The housing of a boat's fuel selector holds a taper plug that links two tank lines to an engine line, at up to 3.4 bar in salt air; 20,000 are needed a year. Heights run along the plug's axis from the ports' plane. Three 1/4-18 NPT female ports face 0, -90 and 180 degrees, at most 65 mm across the opposed pair. The plug (15 degrees included, 17.5 mm across at 6.5, ending at -7) has 6 mm holes at 0. A click washer, 17.1 mm across with two 4.8 mm tabs spanning 19 mm, slides between 10.2 and 11.6 without turning. A 13/16-20 UNEF cap seats at 22.3 and reaches 8 mm in; its 18.4 mm neck carries an 18 x 1.5 mm O-ring. Two M6 screws, 24 mm apart and 19 mm from the axis on the 90 degree side, clamp the housing to 12 mm spacers and carry 6.3 N·m.

At this volume a T with a mounting tab is best hot forged; CW617N brass suits that and the fuel. The dies part through the barrel and the opposed arms. The third arm therefore tapers by 3 degrees, and the tab by 1.2.

The ground seat runs from 6 to -6.5, shorter than the plug at both ends, so wear leaves no step. Below it a 16 mm relief goes down to -13, clear of the plug, and the bottom stays closed. A 17.6 mm chamber clears the washer, and two 5 mm recesses guide its tabs and keep them from turning.

The O-ring's counterbore is 20.8 mm, which squeezes the cord by 20%. Its mouth opens to 21.6 mm because the fitted ring measures 21.4 mm.

The port drill goes 17.5 mm deep, past the 12.7 mm of thread. Hexagons on the arms take a spanner against the pipe fittings. The tab is 3.1 mm thick at its 7.1 mm holes, where 6.3 N·m gives about 145 MPa: close to yield, so it needs a test.

The part in CadQuery (millimetres):

```python
"""Body."""

import cadquery as cq
import math

BARREL_D, BARREL_TOP, BARREL_CHAMFER = 25.8, 22.3, 0.8
BELLY_TOP, BELLY_END, BOSS_D, BOSS_R = -2, -7, 19.4, 1.5
BOSS_END = -15  # the boss is closed below
PORT_FACE, PORT_ANGLES = 27.5, (0, -90, 180)  # right tank, engine, left tank
NECK_D, COLLAR_X, COLLAR_SLOPE, COLLAR_R = 16.4, 20.3, 25, 0.5
HEX_AF, NOSE_AF, HEX_R = 17.4, 17.1, 1.4  # the collars take an 11/16 inch spanner, the drafted nose an 18 mm one
FACE_D, FACE_SLOPE = 16.8, 25
TAB_TOP, TAB_T, TAB_FRONT, TAB_R = 11.2, 4, -1.6, 1
LOBE_R, WAIST_R, WAIST_ANGLE = 8.4, 12, 35
MOUNT_X, MOUNT_Y, MOUNT_D = 12, 19, 7.1  # the left lobe and hole mirror the right ones
DRAFT, TAB_DRAFT, STOCK = 3, 1.2, 1.4
TAB_BLEND, BARREL_BLEND, ARM_BLEND, COLLAR_BLEND = 1.6, 1.5, 1.3, 1.5
SEAM_W, SEAM_H = 0.8, 0.15  # trim line of the forging
NPT_D, NPT_CORE, NPT_MOUTH = 13.6, 11.4, 14.4  # 1/4-18 NPT female, ASME B1.20.1: major, minor and countersink at the face
NPT_PITCH, NPT_TAPER, NPT_ANGLE, NPT_ROOT = 1.411, 1 / 16, 60, 0.06
NPT_TURNS, NPT_DRILL, NPT_DRILLED = 9, 10.5, 17.5
PASSAGE_D, DRILL_POINT = 6, 140
SEAT_TOP, SEAT_END, SUMP_D, SUMP_FLOOR = 6, -6.5, 16, -13  # the plug's seat and the relief under it
CHAMBER_D, CHAMBER_TOP = 17.6, 12
RECESS_W, RECESS_SPAN, RECESS_R, RECESS_FLOOR = 5, 19.2, 1.3, 9.3  # for the detent washer's two tabs
THREAD_D = 20.64
RELIEF_D, RELIEF_W = 20.8, 2.15  # behind the bonnet thread
GLAND_D, GLAND_MOUTH, GLAND_DEPTH = 20.8, 21.6, 2.3  # its mouth is wider than the fitted bonnet O-ring
LEAD_IN = 0.7  # of the chamfers that an O-ring passes
BREAK = 0.2
PLUG_D = 17.5
PLUG_TOP = 6.5
TAPER = 7.5
ACROSS_X = "ZX"  # for half sections that revolve about X


def slope(angle):
    return math.tan(math.radians(angle))


def cone_d(z):
    """Diameter of the plug and of its seat at height z."""
    return PLUG_D - 2 * (PLUG_TOP - z) * slope(TAPER)


def point(d, angle=DRILL_POINT):
    """Length of a drill's point."""
    return d / 2 / slope(angle / 2)


def half_section(*corners):
    """One side of a round shape, from its corners as (diameter, place along the axis)."""
    points = [(d / 2, z) for d, z in corners]
    return cq.Sketch().polygon([*points, points[0]])


def hexagon(across_flats, radius=HEX_R):
    """A hexagon with rounded corners, two of them on the y axis."""
    reach = across_flats / 2 / math.cos(math.radians(30))
    angles = [math.radians(30 + 60 * k) for k in range(6)]
    points = [(reach * math.cos(a), reach * math.sin(a)) for a in angles]
    return cq.Sketch().polygon([*points, points[0]]).vertices().fillet(radius)


def new_edges(body, *parts):
    """The edges of a body that none of the parts it was made from had."""
    old = cq.Compound.makeCompound(
        [edge for part in parts for edge in part.edges().vals() if edge.Length() > 0.001]
    )
    return body.edges().filter(
        lambda e: e.Length() > 0.001
        and old.distance(cq.Vertex.makeVertex(*e.positionAt(0.4).toTuple())) > 0.001
    )


def on_lobe(angle):
    a = math.radians(angle)
    return MOUNT_X + LOBE_R * math.cos(a), MOUNT_Y + LOBE_R * math.sin(a)


def make_tab():
    end = 90 + WAIST_ANGLE
    side, middle, back = on_lobe(DRAFT), on_lobe((DRAFT + end) / 2), on_lobe(end)
    front = side[0] + (side[1] - TAB_FRONT) * slope(DRAFT)
    # the waist's arc touches the straight flanks that leave the lobes
    lean = math.radians(WAIST_ANGLE)
    notch = back[1] - back[0] * slope(WAIST_ANGLE)
    waist_x = WAIST_R * math.sin(lean)
    waist_y = notch + waist_x * slope(WAIST_ANGLE)
    waist_low = notch + WAIST_R / math.cos(lean) - WAIST_R
    plan = (
        cq.Workplane("XY")
        .moveTo(-front, TAB_FRONT)
        .lineTo(front, TAB_FRONT)
        .lineTo(*side)
        .threePointArc(middle, back)
        .lineTo(waist_x, waist_y)
        .threePointArc((0, waist_low), (-waist_x, waist_y))
        .lineTo(-back[0], back[1])
        .threePointArc((-middle[0], middle[1]), (-side[0], side[1]))
        .close()
        .extrude(BARREL_TOP)
    )
    length = 2 * MOUNT_Y
    run = length * slope(TAB_DRAFT)
    wedge = (
        cq.Workplane("YZ", origin=(-PORT_FACE, 0, 0))
        .polyline([
            (TAB_FRONT, TAB_TOP - TAB_T),
            (TAB_FRONT + length, TAB_TOP - TAB_T + run),
            (TAB_FRONT + length, TAB_TOP - run),
            (TAB_FRONT, TAB_TOP),
        ])
        .close()
        .extrude(2 * PORT_FACE)
    )
    tab = plan.intersect(wedge)
    top = tab.faces(">Z").edges()
    under = tab.faces("<Z").edges("not <Y")
    corners = tab.edges("|Z").edges("<Y")
    return tab.newObject(top.vals() + under.vals() + corners.vals()).fillet(TAB_R)


def make_barrel():
    top = BARREL_TOP + 2 * STOCK
    outline = (
        cq.Workplane("XY")
        .moveTo(0, BOSS_END)
        .lineTo(0, top)
        .lineTo(BARREL_D / 2, top)
        .lineTo(BARREL_D / 2, BELLY_TOP)
        .tangentArcPoint((BOSS_D / 2, BELLY_END), relative=False)
        .lineTo(BOSS_D / 2, BOSS_END + BOSS_D / 2 * slope(DRAFT))
        .close()
    )
    half = cq.Sketch().face(outline.val()).vertices(">>X[1]").fillet(BOSS_R)
    return cq.Workplane("YZ").placeSketch(half).revolve()


def make_collar():
    end, rise = PORT_FACE + 2 * STOCK, NECK_D / 4 * slope(COLLAR_SLOPE)
    root, start = NECK_D - 0.1, COLLAR_X - 2 * COLLAR_BLEND  # the blend starts just inside the neck
    half = (
        half_section((0, start), (root, start), (root, COLLAR_X), (1.5 * NECK_D, COLLAR_X + rise), (1.5 * NECK_D, end), (0, end))
        .vertices(cq.selectors.NearestToPointSelector((root / 2, COLLAR_X, 0)))
        .fillet(COLLAR_BLEND)
    )
    bar = cq.Workplane("YZ").placeSketch(hexagon(HEX_AF)).extrude(end)
    turned = cq.Workplane(ACROSS_X).placeSketch(half).revolve()
    return new_edges(bar.intersect(turned), bar, turned).fillet(COLLAR_R)


def trim_line(tab_end, ridge):
    """The flash left along the trimmed outline: barrel, tab, ridges of the hexagons, necks and boss."""
    barrel, neck, boss = BARREL_D / 2, NECK_D / 2, BOSS_D / 2
    blends = {(barrel, TAB_TOP): BARREL_BLEND, (tab_end, TAB_TOP): TAB_R,
              (boss, -neck): BARREL_BLEND, (boss, BOSS_END + boss * slope(DRAFT)): BOSS_R}
    tab_root, tab_tip, boss_root, boss_tip = blends
    half = [(0, BOSS_END), boss_tip, boss_root, (COLLAR_X, -neck), (COLLAR_X + (ridge - neck) * slope(COLLAR_SLOPE), -ridge),
            (PORT_FACE, -ridge), (PORT_FACE, ridge), (tab_end, ridge), tab_tip, tab_root, (barrel, BARREL_TOP)]
    points = half + [(-x, z) for x, z in reversed(half[1:])]
    outline = cq.Wire.makePolygon([cq.Vector(x, SEAM_W / 2, z) for x, z in points], close=True)
    for corner, radius in blends.items():
        corners = [v for v in outline.Vertices() if math.dist((abs(v.X), v.Z), corner) < 0.01]
        outline = outline.fillet2D(radius, corners)
    return (
        cq.Workplane("XZ", origin=(0, SEAM_W / 2, 0))
        .newObject(outline.offset2D(SEAM_H, "intersection"))
        .toPending()
        .extrude(SEAM_W)
    )


def make_forging():
    """The body as forged and trimmed; the dies part in the plane of the barrel and the opposed arms."""
    tab, barrel, collar = make_tab(), make_barrel(), make_collar()
    spread = PORT_FACE * slope(DRAFT)
    nose = (
        cq.Workplane("XZ", origin=(0, -PORT_FACE - STOCK, 0))
        .placeSketch(
            hexagon(NOSE_AF),
            hexagon(NOSE_AF + 2 * spread, HEX_R + spread).moved(cq.Location(cq.Vector(0, 0, -PORT_FACE))),
        )
        .loft(ruled=True)
    )
    seam = trim_line(tab.val().BoundingBox().xmax, collar.val().BoundingBox().zmax)
    drafted = (  # stock on the barrel and the opposed arms, drafted from the parting
        cq.Workplane("XZ")
        .center(0, BARREL_TOP + STOCK - PORT_FACE)
        .rect(2 * (PORT_FACE + STOCK), 2 * PORT_FACE)
        .extrude(2 * PORT_FACE, both=True, taper=DRAFT)
    )
    forging = cq.Workplane("XY").cylinder(2 * PORT_FACE, NECK_D / 2).rotate((0, 0, 0), (0, 1, 0), 90)
    for part, blend in ((tab, TAB_BLEND), (barrel, BARREL_BLEND), (nose, ARM_BLEND)):
        forging = new_edges(forging.union(part), forging, part).fillet(blend)
    return (
        forging
        .union(collar)
        .union(collar.rotate((0, 0, 0), (0, 0, 1), 180))
        .intersect(drafted)
        .union(seam)
    )


def make_port():
    """What is machined from an arm, with its face at z = 0: chamfers, taper thread and passage."""
    outside, sink = FACE_D + 4 * STOCK, (NPT_MOUTH - NPT_CORE) / (2 - NPT_TAPER)
    length, deep = NPT_TURNS * NPT_PITCH, 0.81 * NPT_PITCH
    root = (NPT_D - length * NPT_TAPER) / 2
    bore = cq.Workplane("YZ").placeSketch(
        half_section((0, -PORT_FACE), (PASSAGE_D, -PORT_FACE), (PASSAGE_D, -NPT_DRILLED - point(NPT_DRILL - PASSAGE_D)),
                     (NPT_DRILL, -NPT_DRILLED), (NPT_DRILL, (NPT_DRILL - NPT_CORE) / NPT_TAPER),
                     (NPT_MOUTH - 2 * sink, -sink), (NPT_MOUTH, 0), (FACE_D, 0), (outside, -2 * STOCK * slope(FACE_SLOPE)),
                     (outside, 2 * STOCK), (0, 2 * STOCK))
    ).revolve()
    # the helix climbs a cone, one edge to a turn
    lean = math.atan(NPT_TAPER / 2)
    turns = [
        cq.Wire.makeHelix(
            NPT_PITCH,
            NPT_PITCH,
            root + k * NPT_PITCH * math.sin(lean),
            cq.Vector(0, 0, -length + k * NPT_PITCH * math.cos(lean)),
            angle=math.degrees(lean),
        )
        for k in range(NPT_TURNS)
    ]
    helix = cq.Wire.assembleEdges([edge for turn in turns for edge in turn.Edges()])
    tip = NPT_ROOT / 2
    base = tip + deep * slope(NPT_ANGLE / 2)
    groove = (  # its last turn runs out, drawn full
        cq.Workplane("XZ")
        .polyline([(root - deep, -length - base), (root, -length - tip), (root, -length + tip), (root - deep, -length + base)])
        .close()
        .sweep(cq.Workplane(obj=helix), isFrenet=True, transition="transformed")
    )
    return bore.union(groove)


forging, port = make_forging(), make_port()
gland_floor, relief_top, clear = BARREL_TOP - GLAND_DEPTH, CHAMBER_TOP + RELIEF_W, BARREL_TOP + 2 * STOCK

# seat, chamber, bonnet thread, O-ring gland and top face
cavity = cq.Workplane("XZ").placeSketch(
    half_section((0, SUMP_FLOOR), (SUMP_D, SUMP_FLOOR), (SUMP_D, SEAT_END), (cone_d(SEAT_END), SEAT_END),
                 (cone_d(SEAT_TOP), SEAT_TOP), (CHAMBER_D, SEAT_TOP + BREAK), (CHAMBER_D, CHAMBER_TOP),
                 (RELIEF_D, CHAMBER_TOP), (RELIEF_D, relief_top), (THREAD_D, relief_top),
                 (THREAD_D, gland_floor - (GLAND_D - THREAD_D) / 2), (GLAND_D, gland_floor),
                 (GLAND_D, BARREL_TOP - LEAD_IN), (GLAND_MOUTH, BARREL_TOP), (BARREL_D - 2 * BARREL_CHAMFER, BARREL_TOP),
                 (BARREL_D + 2 * STOCK, BARREL_TOP - BARREL_CHAMFER - STOCK), (BARREL_D + 2 * STOCK, clear),
                 (0, clear))
).revolve()
body = forging.cut(cavity)

arm_port = port.rotate((0, 0, 0), (0, 1, 0), 90).translate((PORT_FACE, 0, 0))
for angle in PORT_ANGLES:
    body = body.cut(arm_port.rotate((0, 0, 0), (0, 0, 1), angle))

recess = (
    cq.Workplane("XY", origin=(0, 0, RECESS_FLOOR))
    .rect(RECESS_W, RECESS_SPAN)
    .extrude(CHAMBER_TOP - RECESS_FLOOR)
    .edges("|Z")
    .fillet(RECESS_R)
)
mounts = (
    cq.Workplane("XY", origin=(0, 0, TAB_TOP))
    .pushPoints([(MOUNT_X, MOUNT_Y), (-MOUNT_X, MOUNT_Y)])
    .circle(MOUNT_D / 2)
    .extrude(-TAB_T)
)

result = body.cut(recess).cut(mounts)
```
